Lid for the small table-top junction box of a wrist exoskeleton. It closes the box and must also stop the circuit board inside from rattling or lifting when plugs are pulled.

- Datum: the box's rim, z = 0, on the centre of the box.
- Box: 30.4 × 26.4 mm outside, corners rounded 3 mm; 27.6 × 23.6 mm inside.
- Board: its top face lies at z = −6.6. Sockets stand on it up to z = −0.5, and keep within 9 mm of the centre line.
- Two screws for plastics, 2.2 mm across, come up through the board at x = −9.5, y = ±8.6, and reach 6.5 mm above it.
- It is opened now and then to replace the board.
- 100 needed a year.

Box, board and lid can share the two screws, if the lid presses on the board and not on the rim. So two posts, 5.2 mm across, reach down to the board's top face, and the plate itself stays 0.8 mm above the rim. Tightening the screws clamps the board between posts and box, but only while the plate clears the rim. Box and lid, both sintered, can each be 0.3 mm out and the board's thickness 0.12 mm, 0.72 mm together. With a gap of only 0.2 mm the plate could land on the rim first and leave the board up to 0.52 mm loose; 0.8 mm leaves 0.08 mm at worst. At the other extreme the seam is 1.5 mm wide, and the lips still reach 0.58 mm into the box.

The screws cut their own threads in 1.7 mm pilot holes, which are 7.8 mm deep for the 6.5 mm that reaches in. They stop 1 mm short of the outside, so the top stays closed.

A lip along each long side, 16 mm long and 1.2 mm thick, drops 1.3 mm into the box. It locates the lid with 0.3 mm of play and passes outside the sockets.

The plate is 1.4 mm thick with its upper edge rounded 1 mm. It is sintered in PA12, posts and pilots included, and needs no further machining.

The part in CadQuery (millimetres):

```python
"""Box lid. The screws draw its two posts onto the board; a lip at each side locates it. z = 0 is the box's rim."""

import cadquery as cq

LEAD_IN = 0.3
BOX_WALL, BOX_PLAY, BOX_R = 1.4, 0.3, 3
BOARD_L = 27
BOARD_W = 23
BOARD_T = 1.2
BOARD_Z = 3.8
BOX_L, BOX_W = (side + 2 * (BOX_PLAY + BOX_WALL) for side in (BOARD_L, BOARD_W))
BOX_H = BOARD_Z + BOARD_T + 6.6
LID_T, LID_GAP = 1.4, 0.8  # box, lid and board can take up 0.72 of the gap
LID_SCREWS = [(-9.5, -8.6), (-9.5, 8.6)]
LID_SCREW_PILOT = 1.7
LID_POST_D = 5.2

foot = BOARD_Z + BOARD_T - BOX_H

plate = (
    cq.Workplane("XY")
    .workplane(offset=LID_GAP)
    .rect(BOX_L, BOX_W)
    .extrude(LID_T)
    .edges("|Z")
    .fillet(BOX_R)
    .faces(">Z")
    .edges()
    .fillet(1)
)
posts = (
    cq.Workplane("XY")
    .workplane(offset=foot)
    .pushPoints(LID_SCREWS)
    .circle(LID_POST_D / 2)
    .extrude(LID_GAP - foot)
)
lip_y = (BOARD_W - 1.2) / 2
lips = (
    cq.Workplane("XY")
    .workplane(offset=LID_GAP)
    .pushPoints([(4, -lip_y), (4, lip_y)])
    .rect(16, 1.2)
    .extrude(-2.1)
)
pilots = (
    cq.Workplane("XY")
    .workplane(offset=foot)
    .pushPoints(LID_SCREWS)
    .circle(LID_SCREW_PILOT / 2)
    .extrude(LID_GAP - foot + 0.4)
)

result = (
    plate.union(posts)
    .union(lips)
    .cut(pilots)
    .faces("<Z")
    .edges(cq.selectors.RadiusNthSelector(0))
    .chamfer(LEAD_IN)
)
```
